Moulded into a 31 mm ball knob, this insert gives the knob a metal thread for its steel rod; 3,000 a year. Its mouth lies 14 mm from the ball's centre and is the datum: the rod brings an M8 stud 15.5 mm long, the first 2.5 mm of it relieved, and a 10 mm shoulder that pulls up against the mouth, while the ball leaves about 29 mm of depth behind the mouth and is only 13.3 mm across there. It must neither turn when the rod is tightened nor pull out under 39 N, must stand 84 N sideways at the ball's centre, and must keep moulding compound out of the thread.

Free-cutting C360 brass suits a small tapped part. Starting from 14 mm hexagon bar, the flats that stop it turning in the knob come free with the stock.

A groove 3 mm wide, down to 12 mm diameter, lets the moulding lock it endwise. The shoulder it leaves is over 50 mm², so 39 N of pull is under 1 MPa on the moulding.

The first 4 mm are turned to a 10 mm collar, because the ball is narrow at its mouth. The rod's 10 mm shoulder then covers the brass completely.

The thread is M8 for 17.5 mm, 2 mm deeper than the stud, so the shoulder seats before the stud runs out of thread. The drill goes to 19.5 mm plus its point. At 22.5 mm long the insert keeps a closed end, and no compound can enter from inside the knob.

The model, in FreeCAD:

```python
"""Knob insert. Closed hexagon insert; its mouth is on z = 0, and the rod's shoulder covers its collar."""

import math

import FreeCAD as App
import Part
from FreeCAD import Vector

EDGE = 0.4  # fillet in the corner between collar and hexagon
POINT = 140  # drill point angle
ROD_D = 10
STUD_D = 8
STUD_CORE, INSERT_TAPPED, INSERT_DRILLED = 6.8, 17.5, 19.5
INSERT_HEX, INSERT_L, INSERT_COLLAR = 14, 22.5, 4
WAIST_D, WAIST_W, WAIST_END = 12, 3, 12  # keys the insert in the knob


def section(*corners):
    """Half section about Z through (radius, z) corners."""
    points = [Vector(r, 0, z) for r, z in corners]
    return Part.Face(Part.makePolygon(points + points[:1]))


tapped = True

collar = Part.makeCylinder(ROD_D / 2, INSERT_COLLAR)
hex_r = INSERT_HEX / 2 / math.cos(math.radians(30))
corners = [Vector(hex_r * math.cos(math.radians(a)), hex_r * math.sin(math.radians(a)), INSERT_COLLAR)
           for a in range(0, 360, 60)]
hexagon = Part.Face(Part.makePolygon(corners + corners[:1])).extrude(Vector(0, 0, INSERT_L - INSERT_COLLAR))
knob_insert = collar.fuse(hexagon).removeSplitter()
knob_insert = knob_insert.makeFillet(EDGE, [e for e in knob_insert.Edges
                                            if isinstance(e.Curve, Part.Circle)
                                            and abs(e.CenterOfMass.z - INSERT_COLLAR) < 1e-4])

waist_base = Vector(0, 0, WAIST_END - WAIST_W)
waist = Part.makeCylinder(INSERT_HEX, WAIST_W, waist_base).cut(
    Part.makeCylinder(WAIST_D / 2, WAIST_W, waist_base))
knob_insert = knob_insert.cut(waist)

if tapped:
    bore = section(
        (0, 0), (STUD_D / 2, 0), (STUD_D / 2, INSERT_TAPPED), (STUD_CORE / 2, INSERT_TAPPED), (STUD_CORE / 2, INSERT_DRILLED),
        (0, INSERT_DRILLED + STUD_CORE / 2 / math.tan(math.radians(POINT / 2))))
    knob_insert = knob_insert.cut(bore.revolve(Vector(0, 0, 0), Vector(0, 0, 1), 360))

result = knob_insert
Part.show(result)
```
